Each of a robot's two camera housings is closed at the back by a cap that is opened for service; 200 a year, outdoors in rain and frost. The housing is a 90 x 148 mm tube with seven M3 threads, at 38.5 mm either side of its centre at heights -67.5, 0 and 67.5, and one in the middle at 67.5; a foam gasket 92 x 150 mm, held to 1 mm by stops at the screws, lies between, and a drying pouch 40 x 60 x 8 mm must fit inside the cap. The housing tilts about an axis 126 mm ahead of the cap's seat, where nothing may reach beyond 164 mm, and it also swings round a fixed base whose corner comes to 47 mm from the housing's centre plane.

The sweep sets the outside. At 16 mm thick, the cap's corner lies at the root of 142² + 75², which is 161 mm from the tilt axis, inside the 164 allowed. At 92 mm wide it matches the gasket and passes the fixed base by only about 1 mm, so nothing may stand out from its sides.

The inside is hollowed to 66 x 124 mm, 12 mm deep. The pouch takes 8 mm of that, and 4 mm of skin remains. The rim is 13 mm wide, so all seven screws pass through solid metal and press on the gasket directly. The foam needs only about 60 N in all.

The screw heads are countersunk and the outer edge is rounded by 3 mm, since this corner passes other parts closely. At 200 a year a mould or die would not pay, so the cap is milled from 6061 plate in two set-ups and powder coated.

The model, in OpenSCAD:

```openscad
// Rear cap: z runs rearward from its seat on the gasket, and heights lie along y.

$fn = 96;
eps = 0.01;

M3_CLEAR = 3.4;
COUNTERSINK = 2.24;  // head diameter over thread diameter, ISO 10642
END_W = 92;
END_H = 150;
END_R = 6;
REAR_CAP_T = 16;
REAR_CAP_HOLLOW = 12;
REAR_CAP_EDGE = 3;
PORTS = [
    for (x = [-38.5, 38.5], y = [-67.5, 0, 67.5]) [x, y],
    [0, 67.5]
];

module rectangle(w, h, r) {
    offset(r = r)
        square([w - 2 * r, h - 2 * r], center = true);
}

// A corner post of the cap, with its top edge rounded
module corner() {
    rotate_extrude()
        polygon([
            [0, 0],
            [END_R, 0],
            for (i = [0 : 24])
                let (a = i * 90 / 24)
                [END_R - REAR_CAP_EDGE + REAR_CAP_EDGE * cos(a),
                 REAR_CAP_T - REAR_CAP_EDGE + REAR_CAP_EDGE * sin(a)],
            [0, REAR_CAP_T]
        ]);
}

module blank() {
    hull()
        for (x = [-1, 1], y = [-1, 1])
            translate([x * (END_W / 2 - END_R), y * (END_H / 2 - END_R), 0])
                corner();
}

// Countersunk hole, going down from z = 0
module countersink(m, clear, depth) {
    head = COUNTERSINK * m / 2;
    r = clear / 2;
    rotate_extrude()
        polygon([
            [0, eps], [head, eps], [head, 0],
            [r, r - head], [r, -depth - eps], [0, -depth - eps]
        ]);
}

difference() {
    blank();

    translate([0, 0, -eps])
        linear_extrude(REAR_CAP_HOLLOW + eps)
            rectangle(66, 124, 8);

    for (p = PORTS)
        translate([p[0], p[1], REAR_CAP_T])
            countersink(3, M3_CLEAR, REAR_CAP_T);
}
```
